Four of these hold a cabinet's plastic body down on its steel base plate. Each stands on the 5 mm plate and ends 76 mm higher, under a 3 mm ABS cover on which the body's 4 mm PP floor lies; all three have clearance holes for M4 on the post's axis. The posts stand 50 mm in front of and behind the centre and 85 mm to each side. A 100 N knock on the chest, 338 mm above the floor of the body, can pull or push each with 170 N, and screws on the soft PP may be tightened to only 0.5 N m. The yearly need is 1,200.

The length is set at 76 mm, so the free choices are the section and the ends. A plain round bar of 6061 aluminium, 16 mm across, leaves about 185 mm² of bearing under the cover's hole. The screw's preload, about 0.5 / (0.2 × 0.004) = 625 N, then presses on the ABS with only 3.4 MPa, and it is well above the 170 N that a knock can pull.

Both ends are tapped M4, 12 mm deep, so one screw comes from below and one from above, with no loose nuts inside a closed base. The bar is sawn, drilled and tapped. Its two ends are alike, so it can't be fitted upside down.

The model, in OpenSCAD:

```openscad
// Base post.

$fn = 96;

WALL = 3;  // the ABS cover on top of the post
PLATE_Z = 100;
PLATE_T = 5;
BASE_Z1 = 184;
BASE_POST_D = 16;
UPRIGHT_Z0 = PLATE_Z + PLATE_T;
TAP_DEEP = 12;  // M4 in each end
BASE_POST_L = BASE_Z1 - WALL - UPRIGHT_Z0;
eps = 0.01;

module rod(diameter, length) {
    difference() {
        cylinder(d = diameter, h = length);
        // M4
        translate([0, 0, -eps])
            cylinder(r = 2, h = TAP_DEEP + eps);
        translate([0, 0, length - TAP_DEEP])
            cylinder(r = 2, h = TAP_DEEP + eps);
    }
}

rod(BASE_POST_D, BASE_POST_L);
```
